- Clamps the outer rings of two small angular-contact bearings in the carrier of a ball screw.
- Datum: the upper bearing's end face.
- Bearings: 19 mm outside; the turning inner ring is 10.2 mm across and must not be touched.
- A collar of the screw, 9 mm across, turns in the middle.
- The carrier has an M20 × 0.5 thread from 0.5 to 4.5 mm above the datum.
- At its lowest the ball nut comes down to 5.8 mm above the datum.
- The screw and nut are already in place when the ring is tightened, so a tool can come only from the side.
- Thrust: 95 N steady, 250 N at an end stop.
- Close to grease, indoors; 900 needed a year.

Between the bearing and the lowest point of the nut there are 5.8 mm. The ring is 5 mm thick, which uses the whole 4 mm of the carrier's thread, eight turns, and still leaves 0.8 mm to the nut.

Its bore is 13 mm. That clears the turning inner ring by 1.4 mm all round and the screw's collar by 2 mm, while the face bears on the outer ring alone.

A face spanner can't pass the nut, so a slot 3 mm wide and 1.2 mm deep runs across the top. The ring stands 0.5 mm proud of the carrier, and a flat key finds the slot from the side.

It is turned and threaded from 303 stainless bar, then slotted. The steel cuts cleanly at so fine a pitch and needs no plating, which would fill a 0.5 mm thread. Both outer edges are broken by 0.4 mm to start the thread.

The part in OpenSCAD (millimetres):

```openscad
// Bearing ring.

$fn = 96;

LEAD_IN = 0.4;
M20 = 20;
RING_L = 5;
RING_BORE = 13;
RING_SLOT = 3;
RING_SLOT_DEPTH = 1.2;
eps = 0.01;

// A plain ring, with its outer edges broken.
module sleeve(inner, outer, z0, z1, edge) {
    rotate_extrude()
        polygon([
            [inner / 2, z0],
            [outer / 2 - edge, z0],
            [outer / 2, z0 + edge],
            [outer / 2, z1 - edge],
            [outer / 2 - edge, z1],
            [inner / 2, z1]
        ]);
}

difference() {
    sleeve(RING_BORE, M20, 0, RING_L, LEAD_IN);
    translate([-M20, -RING_SLOT / 2, RING_L - RING_SLOT_DEPTH])
        cube([2 * M20, RING_SLOT, RING_SLOT_DEPTH + eps]);
}
```
